Trigger pulses of up to 1 A have to reach a thyristor's gate from a plug tab at the end of its power module, through a lead that is laid in from above and joined at both ends; 50,000 are needed a year. With the centre of the 3 mm round gate pad as datum, cathode metal begins 2 mm away, and the tab's near face stands 45.1 mm along the module, spanning 4.2 to 7 mm outwards. On the way the lead, in silicone sleeving of 0.5 mm bore and 1 mm outside diameter, passes between a housing wall 2.4 mm out and another tab's edge 4.2 mm out; it must stay above a plastic holder 3.5 mm higher than the pad, and below a gel surface that may sink to 6.4 mm, while the gel swells and shrinks between −40 and 125 °C without straining the joints.

A 0.5 mm soft copper wire fits the sleeving and yields easily, so the moving gel cannot load the joints much. At 1 A its 0.2 mm² carries only 5 A/mm². It is bent on a CNC wire bender and tinned for soldering. All four bends share one 0.8 mm centre-line radius, so one bending tool serves.

The first 2.2 mm lies flat on the gate pad, inside its 3 mm circle. The wire then turns up, and is already about 0.5 mm high where the cathode metal begins.

The long run lies 3.3 mm outwards of the pad's centre, midway between the wall and the other tab, which leaves the sleeve about 0.4 mm on each side. Its centre is 4 mm above the pad: the bare wire clears the holder by 0.25 mm, and the sleeve keeps nearly 2 mm of gel above it at the lowest level.

At the far end the wire turns across the tab's face and lies along about 2.5 mm of its 2.8 mm width, for a second soldered lap.

The part in OpenSCAD (millimetres):

```openscad
// Gate wire A. x and y run from the module's centre, z from its underside:
// the gate pad's centre is at (4.8, -6.2, 5.98), its tab lies towards -x, and outwards is -y.

$fn = 96;

BASE_T = 3;
BOW = 0.1;
BASE_Z = BASE_T + BOW;  // its top, at the screws
POCKET_X = -38.2;
TOWER_Y = 11.8;
TILE_T = 0.38;
FOIL_T = 0.3;
CHIP_T = 0.4;
CHIP_X = 11;
GATE = 6.2;
BUFFER_T = 0.5;
FOIL_Z = BASE_Z + FOIL_T + TILE_T;
STACK_Z = FOIL_Z + FOIL_T;
STACK_H = 2 * BUFFER_T + CHIP_T;
BRIDGE_T = 1;
ANODE_A_Z = STACK_Z + BRIDGE_T;
CATHODE_Z = ANODE_A_Z + STACK_H;  // top of the plate on the thyristor's cathode; the gate pad lies BUFFER_T lower
TAB_W = 2.8;
TAB_T = 0.8;
TAB_PITCH = 5;
WIRE_D = 0.5;
WIRE_R = 0.8;
WIRE_Z = 10;
WIRE_SINK = 0.02;
GATE_LAP = 2.2;
GATE_LANE = 9.5;
GATE_TAB_X = POCKET_X - TAB_PITCH / 2;

// A flat soldered lap, up, out to its lane, along the wall, and across the face of its tab, where it is lapped again.
function wire_path(x, y, z, lap, lane, tab_x) =
    let (
        side = y > 0 ? 1 : -1,
        wire_z = z + WIRE_D / 2 - WIRE_SINK,
        rise_x = x + lap / 2 + WIRE_R,
        face_x = tab_x + (TAB_T + WIRE_D) / 2 - WIRE_SINK,
        end = TOWER_Y + (TAB_W - WIRE_D) / 2 * (lane < TOWER_Y ? 1 : -1)
    )
    [[x - lap / 2, y, wire_z], [rise_x, y, wire_z], [rise_x, y, WIRE_Z], [rise_x, side * lane, WIRE_Z],
     [face_x, side * lane, WIRE_Z], [face_x, side * end, WIRE_Z]];

// Direction of the path's run i.
function run_dir(path, i) = (path[i + 1] - path[i]) / norm(path[i + 1] - path[i]);

// Vector w, square to a, turned by t from a towards b.
function turn(w, a, b, t) = w + (w * b) * ((cos(t) - 1) * b - sin(t) * a);

// The wire's round section on run i, as offsets from its centre line.
function section(path, i) =
    i == 0
        ? [for (j = [0 : $fn - 1]) WIRE_D / 2 * [0, cos(360 * j / $fn), sin(360 * j / $fn)]]
        : [for (w = section(path, i - 1)) turn(w, run_dir(path, i - 1), run_dir(path, i), 90)];

// The sections round the square bend at corner i.
function bend(path, i) =
    let (
        a = run_dir(path, i - 1),
        b = run_dir(path, i),
        ring = section(path, i - 1),
        steps = $fn / 4
    )
    [for (k = [0 : steps])
        let (t = 90 * k / steps,
             centre = path[i] + WIRE_R * ((sin(t) - 1) * a + (1 - cos(t)) * b))
        [for (w = ring) centre + turn(w, a, b, t)]];

// A round wire along a path that starts along x and has square corners.
module wire(path) {
    last = len(path) - 1;
    rings = concat(
        [[for (w = section(path, 0)) path[0] + w]],
        [for (i = [1 : last - 1]) each bend(path, i)],
        [[for (w = section(path, last - 1)) path[last] + w]]
    );
    n = len(rings[0]);
    m = len(rings);
    polyhedron(
        points = [for (ring = rings) each ring],
        faces = concat(
            [[for (j = [0 : n - 1]) j]],
            [for (i = [0 : m - 2]) for (j = [0 : n - 1])
                let (next = (j + 1) % n)
                [i * n + next, i * n + j, (i + 1) * n + j, (i + 1) * n + next]],
            [[for (j = [n - 1 : -1 : 0]) (m - 1) * n + j]]
        ),
        convexity = 4
    );
}

GATE_WIRE_A = wire_path(CHIP_X - GATE, -GATE, CATHODE_Z - BUFFER_T, GATE_LAP, GATE_LANE, GATE_TAB_X);

wire(GATE_WIRE_A);
```
